Design the blade of anvil shears that cut 20 mm hardwood, reaching about 73 mm from its pivot and turning 30 degrees to a jaw that will be shaped to its edge. Take the pivot as datum, the blade open, x toward the handles and y away from the jaw: it turns on a 5.9 mm sleeve in a 3.1 mm slot, whose roof, 11.5 mm from the pivot and sloping down 22 degrees toward the handles, stops it. A 13 mm roller drives its tail, with its centre moving in a straight line on the blade from (18.0, -45.7) open to (10.7, -28.3) shut, and pushes with 1,130 N open and 1,615 N shut. A spring, 5.8 mm inside, stands at (23.4, -15.8) and points to (27, 15.7). When shut, a lock post bears on the tail from (28.1, -35.4) to (31.2, -37.1). It meets sap and rain; 100,000 a year.

Edge and tail both need hardness, so one piece of O1 tool steel is blanked from 3 mm strip, hardened, ground and given a non-stick PTFE lacquer against sap and rust.

The edge is a convex 41 mm arc with a 9 mm straight at the heel. Each side has a 4.5 degree bevel, which keeps the blade thin in the wood, and a 22 degree honed land 0.9 mm wide, which gives the edge some strength.

The roller's centre moves in a straight line, so the tail's flank is straight too, 6.5 mm from that line, and easy to grind.

The neck beside the spring seat is the weak place: 1,130 N × 25.5 mm on a section 9 × 3 mm gives about 710 MPa. The seat's inner corner therefore has a 2 mm radius. A 3.2 mm wide tang holds the spring, a heel takes the lock post, and a flat on the back meets the slot's roof.

The model, in FreeCAD:

```python
"""Blade."""

import FreeCAD as App
import Part
from FreeCAD import Vector
from math import cos, radians, sin, tan

HINGE = Vector(-6, -27)
HANDLE_OPEN, HANDLE_SWING, BLADE_SWING = -48, 53, 30
AXLE = Vector(30, 5.3)
PIVOT_HOLE = 6
SLOT_SLOPE = -22
SLOT_ROOF = 11.5
BLADE_T = 3
EDGE_CENTRE, EDGE_R, EDGE_END, EDGE_RUN = Vector(-40.3, 32.3), 41, -70, 9
BEVEL, HONE, HONE_WIDE = 4.5, 22, 0.9
SEAT, SEAT_ANGLE, TANG_WIDE, TANG_LONG, TANG_ROOT = Vector(23.4, -16.4), 73, 3.2, 3.5, 0.8
THROAT, TAIL_END = [((-13, -5), 3), ((5, -15.8), 20)], ((29, -44.3), 1.5)  # corners, each with its radius
SEAT_CORNERS = [(-4.3, 0.8), (5.2, 2)]  # across the seat, and radius: the larger one lies in the tail's neck
SPUR = [((30.8, -16.5), 1.2), ((28.3, -15.7), 1)]
SHOULDER, STOP_FLAT = ((19.9, -5.6), 3), [(-4.2, 10), (-18, 26)]  # open, the flat of the back lies against the slot's roof
BACK = [((-62, 14), 18), ((-72.6, 8.7), 1)]
ROLLER_D = 13
LOCK_AT = Vector(48.8, 7.9)
POST_LONG = 3.6
POST_WIDE = 4
LEDGE_LONG, RAMP = 3.5, 4  # post and heel meet on a self-locking ramp


def turned(point, angle):
    p, c, s = Vector(*point), cos(radians(angle)), sin(radians(angle))
    return Vector(p.x * c - p.y * s, p.x * s + p.y * c)


def polar(length, angle):
    return turned((length, 0), angle)


def on_handle(point, swing=0):
    """Where a point of the lower handle lies on the frame."""
    return HINGE + turned(point, HANDLE_OPEN + swing)


def when_shut(point):
    """Where a point of the lower handle lies on the blade when both are shut."""
    return turned(on_handle(point, HANDLE_SWING), -BLADE_SWING)


def on_edge(angle):
    """The point of the cutting edge's arc at an angle."""
    return EDGE_CENTRE + polar(EDGE_R, angle)


def cam_flank():
    """The cam is a straight flank: where it touches the roller open and shut, and its direction toward the tail's end."""
    along = (on_handle(AXLE) - when_shut(AXLE)).normalize()
    to_flank = turned(along, 90) * (ROLLER_D / 2)
    return on_handle(AXLE) + to_flank, when_shut(AXLE) + to_flank, along


def ramp(x):
    """The point of the post's underside, x behind its front."""
    return LOCK_AT + Vector(x, (POST_LONG - x) * tan(radians(RAMP)) - POST_WIDE / 2)


def blade_outline():
    first, last, flank = cam_flank()
    ledge = [(when_shut(ramp(x)), 1.2) for x in (LEDGE_LONG, -1.2)]
    seat = [(SEAT + polar(across, SEAT_ANGLE + 90), radius) for across, radius in SEAT_CORNERS]
    tang = [
        (SEAT + turned((out, across), SEAT_ANGLE), radius)
        for out, across, radius in [
            (0, -TANG_WIDE / 2, TANG_ROOT),
            (TANG_LONG, -TANG_WIDE / 2, 1.4),
            (TANG_LONG, TANG_WIDE / 2, 1.4),
            (0, TANG_WIDE / 2, TANG_ROOT),
        ]
    ]
    stop = [(turned((x, SLOT_ROOF), SLOT_SLOPE), radius) for x, radius in STOP_FLAT]
    tail = [
        *THROAT, (last - flank * 2.5, 8), (first + flank * 2, 1.5), TAIL_END, *ledge, *SPUR,
        seat[0], *tang, seat[1], SHOULDER, *stop, *BACK,
    ]
    corners = [(Vector(*point), radius) for point, radius in tail]

    start, heel = on_edge(-143), on_edge(EDGE_END)
    run_end = heel + polar(EDGE_RUN, EDGE_END + 90)
    edges = [
        Part.Arc(start, on_edge((-143 + EDGE_END) / 2), heel).toShape(),
        Part.LineSegment(heel, run_end).toShape(),
    ]

    points = [run_end, *[point for point, _ in corners], start]
    here = run_end
    for before, (point, radius), after in zip(points, corners, points[2:]):
        back = (before - point).normalize()
        ahead = (after - point).normalize()
        half = back.getAngle(ahead) / 2
        arc_start = point + back * (radius / tan(half))
        arc_end = point + ahead * (radius / tan(half))
        arc_middle = point + (back + ahead).normalize() * (radius / sin(half) - radius)
        edges.append(Part.LineSegment(here, arc_start).toShape())
        edges.append(Part.Arc(arc_start, arc_middle, arc_end).toShape())
        here = arc_end
    edges.append(Part.LineSegment(here, start).toShape())
    return Part.Face(Part.Wire(edges))


def bevel_profile(side):
    """The section ground away on one side, drawn where the edge's arc meets its straight run."""
    land = HONE_WIDE * tan(radians(HONE))
    section = [
        (-1, 0),
        (0, 0),
        (HONE_WIDE, land),
        (20 + HONE_WIDE, land + 20 * tan(radians(BEVEL))),
        (-1, BLADE_T),
    ]
    points = [
        on_edge(EDGE_END) + polar(x, EDGE_END + 180) + Vector(0, 0, side * y)
        for x, y in section
    ]
    return Part.Face(Part.makePolygon(points + points[:1]))


blade = blade_outline().translated(Vector(0, 0, -BLADE_T / 2)).extrude(Vector(0, 0, BLADE_T))
blade = blade.cut(Part.makeCylinder(PIVOT_HOLE / 2, 2 * BLADE_T, Vector(0, 0, -BLADE_T)))

# an arc from beyond the tip, and a straight run to the heel of the edge
for side in (1, -1):
    run = bevel_profile(side).extrude(polar(EDGE_RUN, EDGE_END + 90))
    arc = bevel_profile(side).revolve(EDGE_CENTRE, Vector(0, 0, -1), 155 + EDGE_END)
    blade = blade.cut(run.fuse(arc))

result = blade.removeSplitter()
Part.show(result)
```
